Lay out the operating panel of a field console in a carrying case. At panel height the case is 346 x 438 mm inside with 22 mm corners. From its middle, x runs from hinge to latches. Ribs support the panel at x = ±169, and M4 screws hold it at x = -2 and 28, y = ±204. On top go a keyboard, 128 x 330 mm with M3 threads on 104 x 300 mm; twelve 12 mm push buttons with 14 mm heads; two 12 mm sockets; a 12 mm fuse holder; a 16 mm switch; a 7 mm dimmer; 8 and 6 mm jacks; and a recorder with a 44 x 84 mm flange, a 38 x 66 mm body below it and two M3 screws 76 mm apart along y. Below hang boards of 90 x 146 and 70 x 84 mm, with M3 holes 5 mm in from their edges at each corner, and a battery tray on studs 44 x 135 mm apart. Leads pass to the keyboard and the lid. A 30 N press should sink the panel by less than 2 mm.

A flat sheet with many holes in varied sizes is laser work; the holes for pressed-in parts are drilled afterwards. The panel is 344 x 436 mm with 22 mm corners, 1 mm clear of the case all round, in 5052 aluminium with a powder coat.

Stiffness sets the thickness. As a plain strip across the 344 mm, 2 mm sheet sinks about 1.3 mm under 30 N; 1.5 mm sheet would sink 3 mm.

The keyboard lies on the latch side, nearest the operator's hands, at x = 70. The battery and power board hang beneath it, where no buttons or sockets pass through. Buttons, sockets and recorder share the hinge side. The buttons stand 22 mm apart, which leaves 8 mm between their heads for gloved fingers, and five of them form a cursor cross.

The boards' standoffs are pressed into 4.2 mm holes from above and end flush with the top, so the keyboard lies flat over four of them. The 12 mm parts get 12.2 mm holes, and two 12 mm holes pass the leads.

The model, in CadQuery:

```python
"""Panel."""

import cadquery as cq

CASE_R = 26
PANEL_T = 2
PANEL_X = 172
PANEL_Y = 218
WALL_SCREW_X = (-2, 28)
PANEL_SCREW_Y = 204
KEYBOARD_X = 70
KEYBOARD_SCREWS = (104, 300)
KEYBOARD_LEAD = (20, 40)
BUTTON_X = -79
BUTTON_PITCH = 22
BUTTON_ROWS_Y = 6
CURSOR_Y = -59
BUTTONS = [(BUTTON_X + i * BUTTON_PITCH, BUTTON_ROWS_Y + j * BUTTON_PITCH) for i, j in ((-1, -1), (-1, 0), (-1, 1), (1, -1), (1, 0), (1, 1), (0, 2))]
BUTTONS += [(BUTTON_X + i * BUTTON_PITCH, CURSOR_Y + j * BUTTON_PITCH) for i, j in ((-1, 0), (1, 0), (0, 1), (0, 0), (0, -1))]  # the cursor cross
VIDEO_AT = (-60, -150)
SOCKETS, DIMMER_AT, SWITCH_AT, FUSE_AT = [(-113, -150), (-80, -150)], (-41, 82), (-40, 150), (-42, 184)
RECORDER_AT, RECORDER, JACK_AT, LOOM_AT = (-114, 118), (44, 84), (-106, 195), (-153, -8)
CONTROL_AT = (-79, -5)
CONTROL_BOARD = (90, 146)
POWER_AT = (75, 95)
POWER_BOARD = (70, 84)
BOARD_EDGE = 5
BATTERY_AT = (70, -70)
TRAY_STUDS = (44, 135)
LOOM_HOLE = 12
CLINCH = {3: (4.2, 6.3, 1.5), 4: (5.4, 7.9, 2)}  # self-clinching nuts: hole, body, height


def grid(x, y, about=(0, 0)):
    """The four corners of a rectangle x by y."""
    return [(about[0] + i * x / 2, about[1] + j * y / 2) for i in (-1, 1) for j in (-1, 1)]


def board_holes(size, about=(0, 0)):
    return grid(size[0] - 2 * BOARD_EDGE, size[1] - 2 * BOARD_EDGE, about)


PANEL_SCREWS = [(x, s * PANEL_SCREW_Y) for s in (-1, 1) for x in WALL_SCREW_X]
RECORDER_SCREWS = [(RECORDER_AT[0], RECORDER_AT[1] + s * (RECORDER[1] / 2 - 4)) for s in (-1, 1)]
BOARD_POSTS = board_holes(CONTROL_BOARD, CONTROL_AT) + board_holes(POWER_BOARD, POWER_AT)

holes = [(4.5, PANEL_SCREWS), (12.2, BUTTONS + SOCKETS + [FUSE_AT]), (7.2, [DIMMER_AT]), (16.2, [SWITCH_AT]), (8.2, [JACK_AT]), (6.2, [VIDEO_AT]), (LOOM_HOLE, [LOOM_AT, KEYBOARD_LEAD]),
         (CLINCH[3][0], BOARD_POSTS + RECORDER_SCREWS), (3, grid(*TRAY_STUDS, BATTERY_AT)), (3.4, grid(*KEYBOARD_SCREWS, (KEYBOARD_X, 0)))]

panel = (
    cq.Workplane("XY")
    .box(2 * PANEL_X, 2 * PANEL_Y, PANEL_T, centered=(True, True, False))
    .edges("|Z")
    .fillet(CASE_R - 4)
)
for d, places in holes:
    panel = panel.faces(">Z").workplane(origin=(0, 0, 0)).pushPoints(places).hole(d)

recorder_window = (
    cq.Workplane("XY")
    .center(*RECORDER_AT)
    .rect(RECORDER[0] - 5, RECORDER[1] - 17)
    .extrude(PANEL_T)
    .edges("|Z")
    .fillet(1)
)

result = panel.cut(recorder_window)
```
